A swing axle must turn a robot's leg through the leg's outer cover, with up to 1,000 N m in either direction. Measured from the cover's outer face, the steel axle, 30 mm in diameter with a 24 mm square, ends 15 mm outside, and a bearing's inner ring (30 mm bore) ends 10.5 mm inside and has to be held there. The 6061 cover is 9.53 mm thick, with a 38 mm bore, eight M6 threads on a 50 mm circle and four 12 mm bores on a 70 mm circle, 22.5° round from the threads; an M10 screw with a 32 mm plate closes the axle's end. This is the vehicle's widest point, so keep within 20 mm of the cover. We need 160 a year.

Torque enters through the square. At 1,000 N m the flats press with about 180 MPa on average and twice that at their edges. That would yield 6061, so the cap is 7075, turned and then milled.

Four round lugs, 8 mm long, pass the torque into the cover's 12 mm bores: 1,000 / (4 × 0.035) = 7.1 kN each, or 64 MPa in shear. The eight M6 screws then only clamp.

A 37.96 mm spigot centres the cap in the cover. Its 35 mm nose reaches the bearing and holds the inner ring. The outer face stands 16 mm proud, 1 mm past the axle's end, so the end plate clamps the cap and not the axle. The rim slopes from 84 to 64 mm. The square bore has cut corners, which the round axle leaves free.

CAD program (CadQuery, mm):

```python
"""Hub cap. z runs outward from the vehicle's middle plane; the cover's outer face lies at z = 378.53."""

from math import sqrt
import cadquery as cq

PLATE = 9.53
BEAM_OUT = 369
CAP_AT, CAP_FACE, CAP_PCD = BEAM_OUT + PLATE, 394.5, 50
AXLE_SQUARE, AXLE_OVER = 24, 31
SHAFT_OUT = 368
CLEAR = {3: 3.4, 4: 4.5, 5: 5.5, 6: 6.6, 8: 9, 10: 11, 12: 13.5}

CAP_LUGS_PCD, LUG_D, LUG_HEIGHT = 70, 12, 8  # they carry the leg's torque, and the screws only clamp
CAP_SPIGOT, LUG_END = 37.96, CAP_AT - LUG_HEIGHT

# The spigot's end is chamfered along its face and its side
HUB_CAP = [
    (0, SHAFT_OUT),
    (17.5, SHAFT_OUT),
    (17.5, BEAM_OUT),
    (CAP_SPIGOT / 2 - 0.5, BEAM_OUT),
    (CAP_SPIGOT / 2, BEAM_OUT + 0.5),
    (CAP_SPIGOT / 2, CAP_AT),
    (42, CAP_AT),
    (42, CAP_AT + 6),
    (32, CAP_FACE),
    (0, CAP_FACE),
]

cap = cq.Workplane("XZ").polyline(HUB_CAP).close().revolve(360, (0, 0, 0), (0, 1, 0))

lugs = (
    cq.Workplane("XY", origin=(0, 0, LUG_END))
    .polarArray(CAP_LUGS_PCD / 2, 22.5, 360, 4)
    .circle((LUG_D - 0.06) / 2)
    .extrude(LUG_HEIGHT)
)

# A square bore for a round shaft with flats
bore = (
    cq.Workplane("XY", origin=(0, 0, SHAFT_OUT))
    .rect(AXLE_SQUARE, AXLE_SQUARE)
    .extrude(CAP_FACE - SHAFT_OUT)
    .edges("|Z")
    .chamfer((AXLE_SQUARE - sqrt(AXLE_OVER**2 - AXLE_SQUARE**2)) / 2)
)

screw_holes = (
    cq.Workplane("XY", origin=(0, 0, CAP_AT))
    .polarArray(CAP_PCD / 2, 0, 360, 8)
    .circle(CLEAR[6] / 2)
    .extrude(CAP_FACE - CAP_AT)
)

result = cap.union(lugs).cut(bore).cut(screw_holes)
```
